Below the wrist of a balancing arm hangs a swivel that carries the tool. This part joins the wrist's two side plates and holds the swivel from above.

- Side plates: inner faces 66 mm apart; their straight lower edge runs from 72 mm outside the swivel's axis to 88 mm on the wrist side.
- Swivel housing: flat top face, level with that lower edge. Four M10 x 25 bolts come up through its 10 mm flange, 52 mm along and 20 mm across from the axis. The flange is 134 mm in diameter, with its two sides cut to 86 mm, the width over the side plates.
- The housing's upper bearing, 62 mm outside, is flush with its top and must be kept in.
- A washer 39 mm across and an M20 nut are fitted on the axis from above.
- Load: 1,393 N hanging up to 200 mm off the axis, in any direction.
- Workshop air; 100 needed a year.

The bolts come from below and there is little room for nuts between the side plates, so the floor itself is threaded. At 12 mm thick it gives each M10 bolt more than a diameter of thread, and the 25 mm bolts just pass through.

It is a plain rectangle, 160 mm long to suit the straight edge of the side plates and 66 mm wide to fit between them. Welded along both sides, it also sets their distance.

The central hole is 46 mm. The 39 mm washer and the nut pass through it, while the rim still covers the bearing's 62 mm outer ring and keeps it in the housing.

The worst load hangs 200 mm across, and the flange then tips about its far edge, 43 mm beyond the axis. About that edge the load gives 1,393 N x 243 mm = 338 N·m, which is about 2.7 kN on each of the two bolts 63 mm from it. S235 is enough for that. The blank and its holes are laser-cut, then tapped, and it is painted with the welded wrist.

The part in CadQuery (millimetres):

```python
"""Wrist floor."""

import cadquery as cq

TOOL_OUT = 72
NEEDLE_W = 30
WRIST_NEEDLE_W = 17
THRUST_T = 1.5
THRUST_IN = 2.5
FORK_PLAY = 0.5
PLAIN_FLANGE = (35, 1.5)
ELBOW_T = 10
MAIN_EYE_W = 2 * (THRUST_IN + NEEDLE_W)
ELBOW_HALF = MAIN_EYE_W / 2 + THRUST_T + FORK_PLAY / 2 + ELBOW_T  # outside of the elbow plates
FORK_HALF = ELBOW_HALF + PLAIN_FLANGE[1] + FORK_PLAY / 2  # inside of straps and rod fork
WRIST_HALF = FORK_HALF - NEEDLE_W + WRIST_NEEDLE_W  # inside of the wrist plates
FLOOR_X = (-144, 16)
FLOOR_T = 12
FLOOR_HOLE = 46
SWIVEL_BOLTS = [(i * 52, j * 20) for i in (-1, 1) for j in (-1, 1)]

floor = (
    cq.Workplane("XY")
    .moveTo(sum(FLOOR_X) / 2 + TOOL_OUT, 0)
    .rect(FLOOR_X[1] - FLOOR_X[0], 2 * WRIST_HALF)
    .moveTo(0, 0)
    .circle(FLOOR_HOLE / 2)
    .pushPoints(SWIVEL_BOLTS)
    .circle(10 / 2)
    .extrude(FLOOR_T)
)

result = floor
```
